- Lets the lifting yoke of a pod latch slide on a fixed 6 mm steel rod, greased, 13 mm up and down at each latching.
- The yoke is aluminium, 12 mm thick, with a 9 mm hole for this part. Heights count from its underside, at rest.
- A floor lies 1 mm below. The rod begins at 2.5 mm, and its holder comes down to 39.5 mm. The yoke can rise 13.3 mm.
- A coil spring, 10.2 mm inside, surrounds the rod and stands on the yoke's top.
- The spring presses with 41 N when latched on the lowest lip. The key that pulls on the pod is 27.5 mm aside, so the yoke tries to tilt. At least 25 N must reach the pod.
- A shoved pod pushes the key up against at most 47 N of spring force, until a stop takes over.
- Yearly need: 150.

Tilt is the problem here. The key's pull F, 27.5 mm off the rod, presses the bush's two ends against it with F x 27.5 / length each, and that friction is lost to the pod. With a friction of 0.13, a 25 mm bush passes on 41 / (1 + 2 x 0.13 x 27.5 / 25) = 32 N. One as short as the yoke is thick, 12 mm, would pass on 26 N, hardly more than the 25 N required. Both are estimates to be tested.

So the bush is 25 mm long. It sits flush with the yoke's underside, as the floor is only 1 mm away, and stands 13 mm out of the top, inside the spring. At full rise 1.2 mm remains to the rod's holder.

It is turned and reamed from CuSn12 bronze, which runs well on greased steel. The outside is 9.03 mm for a press fit, with a lead at one end, and clears the spring by 0.6 mm. The 6.05 mm bore keeps running play after pressing.

The part in build123d (millimetres):

```python
"""Yoke bush."""

from math import acos, sin, tan
from build123d import *

PRESS = 0.03
RUN = 0.05
GUIDE_D = 6
YOKE_BUSH_D = 9
YOKE_BUSH_L = 25


def contour(*corners, mode=Mode.ADD):
    """A closed outline through corners (u, v) or (u, v, radius)."""
    points, edges, ends = [Vector(c[0], c[1]) for c in corners], [], []
    for k, (corner, point) in enumerate(zip(corners, points)):
        if len(corner) == 2:
            ends.append((point, point))
            continue
        back, ahead = ((points[n % len(points)] - point).normalized() for n in (k - 1, k + 1))
        half, r = acos(back.dot(ahead)) / 2, corner[2]
        ends.append((point + back * (r / tan(half)), point + ahead * (r / tan(half))))
        edges.append(Edge.make_three_point_arc(ends[-1][0], point + (back + ahead).normalized() * (r / sin(half) - r), ends[-1][1]))
    edges += [Edge.make_line(a[1], b[0]) for a, b in zip(ends, ends[1:] + ends[:1]) if (a[1] - b[0]).length > 1e-6]
    face = Face(Wire(edges))
    add(face if face.normal_at().Z > 0 else -face, mode=mode)


def turned(*corners, at=Location(), mode=Mode.ADD):
    """A body of revolution about the z axis of a place, from corners (diameter, z) or (diameter, z, radius)."""
    with BuildSketch(Plane.XZ, mode=Mode.PRIVATE) as section:
        contour(*[(c[0] / 2, *c[1:]) for c in corners])
    add(at * Solid.revolve(section.sketch.face(), 360, Axis.Z), mode=mode)


bore = GUIDE_D + RUN
outside = YOKE_BUSH_D
length = YOKE_BUSH_L

with BuildPart() as p:
    turned((bore, 0), (outside - 0.4, 0), (outside + PRESS, 0.6), (outside + PRESS, length), (bore, length))

result = p.part
```
